- What it is: the launcher interface ring under a 1:5 satellite display. It also hides the socket in which the display's pole ends.
- Datum: underside of the body's deck, on the pole's axis; z counts downward.
- Deck: 4.76 mm thick, with four clearance holes for M4 on a 174 mm circle, at 45° to the body's sides. Screws come from above.
- Inside it: a pole socket with a flange 100 mm across and 12 mm deep, and a hub 54 mm across and 52 mm deep.
- An M6 locking screw enters the hub from the rear, 30 mm below the deck. It must go in, and be tightened, with the ring in place.
- Looks: a round barrel with a thicker lip at its free end, 190 to 205 mm across and 50 to 60 mm tall.
- No load but its own weight. Indoors, seen from below. Four a year.

The shape is round, with a lip and an inner flange, so I turn it in aluminium 6061-T6 from thick tube and spray it. Starting from tube saves boring out a solid billet 200 mm across.

The barrel is 192 mm outside and 185 mm inside. Its 3.5 mm wall is ample for a piece that carries only itself. At the free end a 12 mm cone leads to a 202 mm lip, 8 mm high, which gives the shadow line of a clamp ring. The whole stands 55 mm tall, so it covers the 52 mm socket.

At the deck an 8 mm flange runs inward to 163 mm. It gives the four M4 threads two diameters of depth and still clears the 100 mm socket flange by 31.5 mm all round.

One 8 mm hole at the rear, 30 mm from the deck, lets the M6 locking screw and its key through.

CAD program (FreeCAD, mm):

```python
"""Adapter ring."""

import math
import FreeCAD as App
import Part
from FreeCAD import Vector

SOCKET_PIN_Z = 30
RING_D, RING_LIP_D, RING_H, RING_LIP = 192, 202, 55, 8
RING_BORE, RING_THROAT, RING_FLANGE, RING_PCD, RING_KEY_HOLE = 185, 163, 8, 174, 8
Y = Vector(0, 1, 0)
Z = Vector(0, 0, 1)


def polar(r, degrees):
    return r * math.cos(math.radians(degrees)), r * math.sin(math.radians(degrees))


def bolt_circle(pcd, count=4, start=45):
    return [polar(pcd / 2, start + 360 * k / count) for k in range(count)]


def revolved(profile):
    """Revolves the (radius, z) corners about z."""
    points = [Vector(r, 0, z) for r, z in profile]
    section = Part.Face(Part.makePolygon(points + points[:1]))
    return section.revolve(Vector(0, 0, 0), Z, 360)


def drill(shape, places, way, d, depth):
    """Holes from each place, against way."""
    return shape.cut([Part.makeCylinder(d / 2, depth, at, -way) for at in places])


RING_OUTSIDE = [(RING_LIP_D / 2 - 0.5, RING_H), (RING_LIP_D / 2, RING_H - 0.5), (RING_LIP_D / 2, RING_H - RING_LIP),
                (RING_D / 2, RING_H - RING_LIP - 12), (RING_D / 2, 0)]
RING_INSIDE = [(RING_BORE / 2 + 1, RING_H), (RING_BORE / 2, RING_H - 1), (RING_BORE / 2, RING_FLANGE + 1), (RING_BORE / 2 - 1, RING_FLANGE),
               (RING_THROAT / 2, RING_FLANGE), (RING_THROAT / 2, 0)]


def make_adapter_ring():
    ring = revolved(RING_OUTSIDE + RING_INSIDE[::-1])
    ring = drill(ring, [Vector(x, y, RING_FLANGE) for x, y in bolt_circle(RING_PCD)], Z, 4, RING_FLANGE)
    ring = drill(ring, [Vector(0, RING_D / 2, SOCKET_PIN_Z)], Y, RING_KEY_HOLE, 8)  # way to the pole's pin screw
    return ring


result = make_adapter_ring()
Part.show(result)
```
